- Front panel below the work area of a benchtop instrument; it surrounds a pump and carries a USB socket and the power button.
- Datum: x right from the centre, y back from the steel bulkhead's front face, z up from the bench.
- Bulkhead: 4.5 mm holes at x ±87, z 40 and 152, screwed from behind. A window, x 44 to 76 and z 43.5 to 107.5, lets the two units reach back.
- Pump plate: fixed to the bulkhead, 95 x 101 mm with 6 mm corners, centred at x -17.5, z 98.5, face at y -15.1.
- Upper fascia: starts at z 170, 203 mm wide, front at y -20. The side cover is also 203 mm wide.
- USB socket: 22 mm barrel, 26 mm nut. Button: 16 mm barrel, 19 mm nut, rim 1.5 mm thick.
- Hand forces up to 30 N; drips and 70% ethanol.
- Yearly need: 100.

Polyurethane cast in a soft mould and painted gives a deep, rounded panel with inserts laid in, and needs no steel tool at 100 a year. Casting asks for even walls, so the shell is 4 mm thick.

- **Outline.** It is 203 mm wide and 20 mm deep, flush with its neighbours, and stops 0.4 mm below the upper fascia. The underside rises 8 mm toward the front.
- **Pump opening.** It leaves 0.5 mm round the plate, which is fixed elsewhere. The opening takes 96 x 102 mm out of the front, so a 4 mm collar behind its edge stiffens what remains.
- **Drips.** What runs down the plate gets through that 0.5 mm gap into the hollow behind, whose floor slopes back to the bulkhead. Without an outlet, liquid stands there until it seeps out along the joint, so the underside has two notches through its rear edge at x ±60, each 8 mm wide and reaching 4 mm forward. They drain onto the bench.
- **Ports.** Both sit in a recess 1.5 mm deep, which brings the button's rim flush. The wall there is 2.5 mm. The holes are 30 mm apart: the nuts reach 15 and 11 mm from their centres and clear each other by 4 mm.
- **Fixing.** Four 11 mm bosses hold M4 inserts 8 mm long, so no screw shows in front.

The model, in OpenSCAD:

```openscad
// Lower fascia.

$fn = 96;
eps = 0.01;

HALF = 101.5;
BOTTOM = 19;
SEAM = 170;
CORNER = 18;
GAP = 0.4;
SHEET = 1.9;
NOSE = 20;
WALL = 4;
CHIN = 8;
LOWER_BOSSES = grid(174, 112, 0, 96);
PORT_X = 60;
PORT_Z = 78.5;
PORT_RECESS = [38, 69];
RECESS = 1.5;
USB_Z = 88;
BUTTON_Z = 58;
DRAIN_X = 60;
DRAIN = [8, 4];
ROTOR_X = -12.5;
ROTOR_Z = 116.5;
PLATE_T = 5;
PLATE_LIFT = 12;
PLATE_AT = [-5, -18];
PLATE = [95, 101];
PLATE_R = 6;
PLATE_X = ROTOR_X + PLATE_AT[0];
PLATE_Z = ROTOR_Z + PLATE_AT[1];
PUMP_Y = SHEET - PLATE_LIFT - PLATE_T;

// The four corners of a dx by dy pattern about x, y.
function grid(dx, dy, x = 0, y = 0) =
    [for (j = [-1, 1], i = [-1, 1]) [x + i * dx / 2, y + j * dy / 2]];

// A place whose z points out of the front and whose y points up.
module facing(x, z, y = 0) {
    translate([x, y, z]) rotate([90, 0, 0]) children();
}

module rounded_rectangle(size, r) {
    hull()
        for (at = grid(size[0] - 2 * r, size[1] - 2 * r))
            translate(at) circle(r);
}

// A recess into the front, its walls drafted inwards.
module recess(size, r, taper = 20) {
    inset = RECESS * tan(taper);
    hull() {
        linear_extrude(eps) rounded_rectangle(size, r);
        translate([0, 0, -RECESS])
            linear_extrude(eps)
                rounded_rectangle([size[0] - 2 * inset, size[1] - 2 * inset], r - inset);
    }
}

// back: how far the body reaches behind y = 0
module lower_body(inset, back = 0) {
    chin_z = BOTTOM + inset * norm([CHIN, NOSE]) / NOSE;
    slope = CHIN / NOSE;
    intersection() {
        linear_extrude(SEAM - GAP - inset)
            hull() {
                for (i = [-1, 1])
                    translate([i * (HALF - CORNER), CORNER - NOSE])
                        circle(CORNER - inset);
                translate([inset - HALF, CORNER - NOSE])
                    square([2 * (HALF - inset), NOSE - CORNER + back]);
            }
        // side view: flat back, sloping chin
        rotate([90, 0, 90])
            linear_extrude(2 * HALF + 2, center = true)
                polygon([
                    [-NOSE - 1, chin_z + (NOSE + 1) * slope],
                    [back, chin_z - back * slope],
                    [back, SEAM + 1],
                    [-NOSE - 1, SEAM + 1]
                ]);
    }
}

module room() {
    difference() {
        lower_body(WALL, eps);
        for (at = LOWER_BOSSES)
            facing(at[0], at[1], 1) cylinder(r = 5.5, h = NOSE + 1);
        // collar round the pump plate
        facing(PLATE_X, PLATE_Z, PUMP_Y + 3)
            linear_extrude(NOSE)
                rounded_rectangle([PLATE[0] + 9, PLATE[1] + 9], PLATE_R + 4.5);
    }
}

difference() {
    lower_body(0);
    room();

    facing(PLATE_X, PLATE_Z, -NOSE)
        recess([PLATE[0] + 12, PLATE[1] + 13], 2 * PLATE_R);
    facing(PORT_X, PORT_Z, -NOSE)
        recess(PORT_RECESS, 3);

    facing(PLATE_X, PLATE_Z, PUMP_Y)
        linear_extrude(2 * NOSE, center = true)
            rounded_rectangle([PLATE[0] + 1, PLATE[1] + 1], PLATE_R + 0.5);

    for (hole = [[USB_Z, 22.4], [BUTTON_Z, 16.4]])
        facing(PORT_X, hole[0], RECESS - NOSE)
            translate([0, 0, -WALL])
                cylinder(d = hole[1], h = WALL + 2 * eps);

    // drain notches through the rear edge of the underside
    for (i = [-1, 1])
        translate([i * DRAIN_X - DRAIN[0] / 2, -DRAIN[1], BOTTOM - 1])
            cube([DRAIN[0], DRAIN[1] + 1, 2 * WALL]);

    // cast-in inserts
    for (at = LOWER_BOSSES)
        facing(at[0], at[1], eps) cylinder(r = 2.5, h = 8 + eps);
}
```
